Needed: a pair of lugs a year, standing side by side on a loader's crossbar to hold the base pin of its tilt actuator.

Datum is the pin's centre, x toward the bucket, z up from the arms. The pin is 8 mm. The crossbar is a 30 mm square aluminium tube across the arms, with its top face at z = -22 and its rear face at x = -15. The lugs' inner faces are 35 mm apart and take the actuator's eye with its spacers.

The actuator pushes or pulls 750 N, pointing between 3 and 12 degrees above the x axis. Its gearbox is 40 mm wide, so it cannot dip between the lugs, and it begins 33 mm from the pin. The lugs are to be welded on before the actuator is fitted.

The thrust runs almost parallel to the crossbar's top face and 22 mm above it, so each lug works as a short upright: 375 N x 22 mm = 8.3 N·m. On 30 mm of seated length in 4 mm plate that is 14 MPa.

It is a flat profile, laser cut from 6061-T6 and welded. The hole is reamed to 8.1 mm, and the pin bears with 12 MPa.

The foot sits on the top face, and a 6 mm wide tail hooks 16 mm down the rear face. The hook sets the lug's place along the arms without measuring, and adds weld on a second face.

Forward, the plate ends at x = 27. With the actuator at its steepest, the gearbox still passes the rounded upper front corner by about 4 mm.

The model, in FreeCAD:

```python
"""Tilt lug. Sits on the upper crossbar and reaches down its rear face; its front edge stops short of the gearbox.

Drawn flat from the pin's centre: x toward the bucket, y up from the arms, the plate's thickness along z."""

import FreeCAD as App
import Part
from FreeCAD import Vector

PLATE = 4
ARM = 30
CROSSBARS = (208, 560)
TILT_BASE = (CROSSBARS[0], 37)
EYE_D = 8
LONG = dict(eye=EYE_D, lug=25, rod=20, gear=(15, 45), width=40, offset=41, motor=38, motor_end=150, tube=(30, 36), collar=16, cap=(358, 376),
            shut=440, stroke=250)
TILT = LONG | dict(gear=(33, 63), motor_end=170, cap=(366, 384), shut=400, stroke=230)  # at full stroke 68 of its rod are still in the tube


def outline(corners):
    """A plate through corners (x, y) or (x, y, radius)."""
    points = [Vector(c[0], c[1], 0) for c in corners]
    plate = Part.Face(Part.makePolygon(points + points[:1])).extrude(Vector(0, 0, PLATE))
    for x, y, radius in (c for c in corners if len(c) == 3):
        middle = Vector(x, y, PLATE / 2)
        edge = min(plate.Edges, key=lambda e: e.CenterOfMass.distanceToPoint(middle))
        plate = plate.makeFillet(radius, [edge])
    return plate


back, top, front = -ARM / 2, ARM / 2 - TILT_BASE[1], TILT["gear"][0] - 6
part = outline([(back - 6, top - 16, 2), (back, top - 16), (back, top), (front, top, 2), (front, 15, 4), (-9, 12, 9),
                (back - 6, top + 4, 10)])
part = part.cut(Part.makeCylinder((EYE_D + 0.1) / 2, PLATE + 2, Vector(0, 0, -1)))

result = part
Part.show(result)
```
